The back of a drone's twin-camera head needs a shell that closes it and cools its video processor, which gives off 1.2 W in still air of up to 50 °C. Taking the pitch axis as datum, with z forward and y up, the front shell ends at z −12, where it measures 35.9 × 45.7 mm outside with 10.6 mm corners and 33.4 × 43.2 mm inside; a circuit board's rear face lies at z −10.9 with M2 threads in front of its holes at x ±12.6, y ±14.2, and the processor on it is 9 mm square, 0.9 mm high and centred at y −2. As the head pitches, nothing may pass 27 mm from the axis, and 4,000 are needed yearly.

The shell is also the processor's heat sink, so it is metal: A380, die-cast without slides and painted. Walls are about 1.25 mm.

It starts 0.25 mm behind the front shell and shrinks to 28 × 34 mm at z −18.4, which keeps it about 26 mm from the axis. Four lugs, 5 mm long, locate it inside the front shell with 0.2 mm of play.

A solid block reaches forward to z −13.3, 1.5 mm from the processor. A 2 mm soft pad of 6 W/mK fills that gap, squeezed by 0.5 mm, and costs only 3.7 K at 1.2 W. Three slots in the block's back, 3.6 mm deep, add cooling surface and keep the casting from being thick there.

Four bosses press on the board at its holes, so the same M2 screws hold board and shell. Their heads lie in drafted wells below the surface.

The part in build123d (millimetres):

```python
"""Rear shell."""

import math
from build123d import *

DRAFT = 1.5
M2_CLEAR = 2.2
FACE_Z, CREASE_Z, SEAM_Z, SEAM_GAP = 19.5, 5, -12, 0.25
HEAD_ROWS = [(FACE_Z, 31.6, 37.9, 9.7), (CREASE_Z, 35.4, 45.2, 10.4), (SEAM_Z, 35.9, 45.7, 10.6)]  # z, width, height, corner
REAR_ROWS = [(SEAM_Z - SEAM_GAP, *HEAD_ROWS[-1][1:]), (-14.2, 34.5, 43.5, 10.6), (-16.3, 31.9, 39.7, 10.4), (-18.4, 28, 34, 10)]
REAR_ROOM = [(SEAM_Z - SEAM_GAP, 33.4, 43, 9.3), (-14.7, 31.1, 39.3, 9.2), (-17.2, 26.8, 33.2, 8.8)]
HEAD_WALL = 1.25
POST_X = 12.6
POST_Y = 14.2
CARRIER_Z = -4.9
SPACER_L = 5
MAIN_T = 1
SOC_T = 0.9
SOC_Y = -2
GAP_PAD_T = 2
GAP_PAD_SQUEEZE = 0.5
LUG_H, LUG_T, LUG_L, LUG_CLEAR, REAR_BOSS_D, REAR_SINK_D, REAR_SCREW_Z = 1.1, 1.1, 5, 0.2, 4.8, 4.4, -13.1
SINK_BLOCK, FIN_SLOT, FIN_PITCH = (13, 10.6), (10, 1.7), 3.1
MAIN_Z = CARRIER_Z - SPACER_L - MAIN_T
SINK_Z = MAIN_Z - SOC_T - GAP_PAD_T + GAP_PAD_SQUEEZE
CUT = Mode.SUBTRACT


def corners(x, y):
    return [(x, y), (-x, y), (-x, -y), (x, -y)]


def lean(length, angle=DRAFT):
    return length * math.tan(math.radians(angle))


POSTS = corners(POST_X, POST_Y)


def turn(profile, plane=Plane.XY, mode=Mode.ADD, at=((0, 0),)):
    """Revolves (radius, z) corners about the plane's normal, through each point of at."""
    for x, y in at:
        origin = plane.from_local_coords((x, y, 0))
        with BuildSketch(Plane(origin, x_dir=plane.x_dir, z_dir=-plane.y_dir)) as section:
            with BuildLine():
                Polyline(*profile, close=True)
            make_face()
        revolve(section.sketch, Axis(origin, plane.z_dir), mode=mode)


def drum(d, start, end, plane=Plane.XY, mode=Mode.ADD, at=((0, 0),), draft=0):
    """A round boss or hole from start to end, which narrows toward end by its draft."""
    turn([(0, start), (d / 2, start), (d / 2 - lean(abs(end - start), draft), end), (0, end)], plane, mode, at)


def head_body(rows, wall=0.0):
    """A smooth loft through rounded rectangles, wall inside the rows."""
    with BuildPart() as body:
        for z, width, height, corner in rows:
            with BuildSketch(Plane.XY.offset(z)):
                RectangleRounded(width - 2 * wall, height - 2 * wall, corner - wall)
        loft()
    return body.part


seam, back = REAR_ROWS[0], REAR_ROWS[-1]
with BuildPart() as shell:
    add(head_body(REAR_ROWS))
    fillet(shell.edges().group_by(Axis.Z)[0], 2)
    with BuildPart(mode=CUT) as room:
        add(head_body(REAR_ROOM))
        fillet(room.edges().group_by(Axis.Z)[0], 1)
        drum(REAR_SINK_D + 2 * HEAD_WALL + 0.6, back[0], REAR_SCREW_Z + 0.8, mode=CUT, at=POSTS, draft=2)
        with BuildSketch(Plane.XY.offset(SINK_Z)):  # takes the processor's heat
            with Locations((0, SOC_Y)):
                RectangleRounded(*SINK_BLOCK, 1)
        extrude(amount=back[0] - SINK_Z, taper=-3, mode=CUT)
    for k, across in enumerate(seam[1:3] * 2):  # four lugs locate it in the front shell
        face = across / 2 - HEAD_WALL - LUG_CLEAR
        with BuildSketch(Plane.XZ.rotated((0, 0, 90 * k))):
            Polygon((face, seam[0] + LUG_H), (face - LUG_T, seam[0] + LUG_H), (face - LUG_T - 0.2, seam[0] - 3.2), (face + 0.4, seam[0] - 1.2), (face + 0.4, seam[0]), (face + 0.05, seam[0]), align=None)
        extrude(amount=LUG_L / 2, both=True)
    drum(REAR_BOSS_D, REAR_SCREW_Z, MAIN_Z, at=POSTS, draft=2)
    drum(REAR_SINK_D + 0.4, back[0], REAR_SCREW_Z, mode=CUT, at=POSTS, draft=2)
    drum(M2_CLEAR + 0.3, REAR_SCREW_Z, MAIN_Z, mode=CUT, at=POSTS, draft=2)
    with BuildSketch(Plane.XY.offset(back[0])):  # cooling slots
        with Locations((0, SOC_Y)):
            with GridLocations(0, FIN_PITCH, 1, 3):
                SlotOverall(FIN_SLOT[0], FIN_SLOT[1] + 0.3)
    extrude(amount=SINK_Z - back[0] - 1.5, taper=3, mode=CUT)

result = shell.part
```
